Each arm of a spraying drone is a 30 mm tube clamped at two places between two deck plates. Design the upper half of one clamp. Measured from the tube's axis, the upper plate's underside lies 25 mm above, and two M4 screws come down through that plate, 16 mm apart across the tube, reaching 8 mm below it. The lower half has two M4 threads 39 mm apart across the tube, for bolts 20 mm long with 7 mm heads. The next clamp is 39 mm along the tube. At full thrust the tube lifts the outer clamp with 1.8 kN. Yearly need: 2,400.

The tube tries to lift this piece off, so the two clamp bolts must out-pull 1.8 kN. At 1.5 N m each gives about 1.9 kN, which is enough with two.

I mill it from 6061-T6 flat bar, 9 mm thick along the tube. Low ears, 48 mm across, put the bolt heads 12 mm above the axis, so a 20 mm bolt still reaches 8 mm below it. The bolt holes leave 2.25 mm of metal toward the tube and the same outside.

Between the ears a 27 mm wide crown rises to the plate. Its two M4 threads run through to the tube's seat, about 12 mm, and the screws stop short of the tube. The 2.2 mm fillet at the crown's foot ends 0.3 mm before the bolt head. The half stops 0.3 mm short of the axis, so that the pair closes on the tube and not on each other.

CAD program (CadQuery, mm):

```python
"""Upper saddle."""

import cadquery as cq

CLEAR = {3: 3.4, 4: 4.5, 5: 5.5, 6: 6.6}
PLATE_GAP = 50
BOLT_SQUARE = 39
SADDLE_W, SADDLE_T, SADDLE_GAP = 48, 9, 0.6
SADDLE_EAR = 12
SADDLE_FILLET = 2.2
CROWN_W = 27
CROWN_SCREWS = 16
ARM_D = 30


def saddle_body():
    """The tube's axis is the origin, and the plate lies toward -y. The upper half has low ears for its bolts."""
    crown = cq.Workplane("XY", origin=(0, -PLATE_GAP / 2, 0)).box(
        CROWN_W, (PLATE_GAP - SADDLE_GAP) / 2, SADDLE_T, centered=(True, False, True)
    )
    ears = cq.Workplane("XY", origin=(0, -SADDLE_EAR, 0)).box(
        SADDLE_W, SADDLE_EAR - SADDLE_GAP / 2, SADDLE_T, centered=(True, False, True)
    )
    inside_corners = cq.selectors.BoxSelector(
        (-CROWN_W / 2 - 1, -SADDLE_EAR - 1, -SADDLE_T),
        (CROWN_W / 2 + 1, -SADDLE_EAR + 1, SADDLE_T),
    )
    return (
        crown.union(ears)
        .edges("|Z")
        .edges(inside_corners)
        .fillet(SADDLE_FILLET)
        .cut(cq.Workplane("XY").circle(ARM_D / 2).extrude(SADDLE_T, both=True))
    )


def saddle_holes(apart, y, d, depth):
    """A pair of flat-bottomed holes, from y toward the tube."""
    return (
        cq.Workplane("XZ", origin=(0, y, 0))
        .pushPoints([(side * apart / 2, 0) for side in (1, -1)])
        .circle(d / 2)
        .extrude(-depth)
    )


result = (
    saddle_body()
    .cut(saddle_holes(BOLT_SQUARE, -SADDLE_EAR, CLEAR[4], SADDLE_EAR))
    .cut(saddle_holes(CROWN_SCREWS, -PLATE_GAP / 2, 4, PLATE_GAP / 2))
)
```
